- Job: keeps the bin's release lever in its bearings on a robot vacuum cleaner, and limits how far it rises.
- Datum: y forward from the robot's middle, z from the floor.
- Lever: 24 mm wide, upper face at z 70.5 at rest. It pivots on 3 mm stubs at y -84, z 69.25, in cradles that are open on top and end at z 70.9.
- Spring: 2.2 N upward on the lever at y -143.
- Screw bosses on the bin: tops at z 66.5, at x ±17, y -102, for 2.2 mm screws.
- When the bin slides out, everything passes under a ledge at z 73.5.
- The lever must be free to move down by 2.5 degrees.
- Clean, dry place; 500,000 a year.

Height is the tight thing: from the cradles' tops at z 70.9 to the ledge at 73.5 there are 2.6 mm. A flat plate, 1.8 mm thick, lies on the cradles and closes them, and still passes the ledge by 0.8 mm.

The lever's stop is a bar under the plate, 0.4 mm high and as wide as the lever, near the rear end. At 40 mm from the pivot it takes 2.2 x 59 / 40 = 3.2 N from the spring. The pivot stubs reach up to z 70.75 and have 0.15 mm of air under the plate; everywhere else the lever has 0.4 mm of air above it.

Screw heads on top would foul the ledge, so the plate dips in two cups down to the bosses at z 66.5, and the heads sit inside them.

ABS is ample for such loads. The plate, 44 x 47 mm, comes from a straight-pull mould, fed at its front edge.

CAD program (build123d, mm):

```python
"""Lever cover."""

from math import radians, tan
from build123d import *

ADD = Mode.ADD
CUT = Mode.SUBTRACT
SIDES = (1, -1)  # right, left


def pairs(*points):
    """Each point and its mirror image on the left."""
    return [(side * x, y) for x, y in points for side in SIDES]


draft = 0.6
thin_wall = 1.8
small_hole = 2.5
small_cup = 4.8
bin_top_z = 64
lever_axis = (-84, 69.25)
lever_z = (68, 70.5)
lever_x = 12
lever_screws = pairs((17, -102))


def outline(*corners):
    """A closed outline through corners (x, y), or (x, y, radius) where it is rounded."""
    face = Face(Wire.make_polygon([corner[:2] for corner in corners]))
    for x, y, radius in (corner for corner in corners if len(corner) == 3 and corner[2]):
        face = face.fillet_2d(radius, [face.vertices().sort_by_distance((x, y, 0))[0]])
    return Sketch([face if face.normal_at().Z > 0 else -face])


def rect(x0, x1, y0, y1, radius=0):
    return outline((x0, y0, radius), (x1, y0, radius), (x1, y1, radius), (x0, y1, radius))


class Prism(BasePartObject):
    """An outline extruded from z0 to z1. It narrows on its way by taper, the draft."""

    def __init__(self, plan, z0, z1, taper=draft, mode=ADD):
        way, solids = Vector(0, 0, z1 - z0), []
        for face in plan.faces():
            solid = Solid.extrude(face.moved(Pos(Z=z0)), way)
            walls = [side for side in solid.faces() if abs(side.normal_at().Z) < 1e-6]
            solids.append(solid.draft(walls, Plane((0, 0, z0), z_dir=way), taper) if taper else solid)
        super().__init__(Part(solids), mode=mode)


class Plate(Prism):
    """An outline extruded without draft: a floor, or an opening through one."""

    def __init__(self, plan, z0, z1, mode=ADD):
        super().__init__(plan, z0, z1, 0, mode)


class Boss(BasePartObject):
    """Round bosses or recesses of diameter d at z0, which narrow toward z1 by taper."""

    def __init__(self, d, z0, z1, at=((0, 0),), taper=draft, mode=ADD):
        length = abs(z1 - z0)
        planes = [Plane((x, y, z0), x_dir=(1, 1, 0), z_dir=(0, 0, z1 - z0)) for x, y in at]
        end_r = d / 2 - length * tan(radians(taper))
        solids = [Solid.make_cone(d / 2, end_r, length, plane) if taper else Solid.make_cylinder(d / 2, length, plane) for plane in planes]
        super().__init__(Part(solids), mode=mode)


class Bore(Boss):
    """Plain round holes."""

    def __init__(self, d, z0, z1, at=((0, 0),)):
        super().__init__(d, z0, z1, at, 0, CUT)


low, seat_z = lever_z[1] + 0.4, bin_top_z + 2.5
with BuildPart() as cover:
    Plate(rect(-22, 22, -126, lever_axis[0] + 5, 3), low, low + thin_wall)
    Plate(rect(-lever_x, lever_x, -124, -122), lever_z[1], low)  # the lever's upper stop
    Boss(small_cup + 3.2, low, seat_z, lever_screws)
    Boss(small_cup, low + thin_wall, seat_z + thin_wall, lever_screws, mode=CUT)
    Bore(small_hole, seat_z, low, lever_screws)

result = cover.part
```
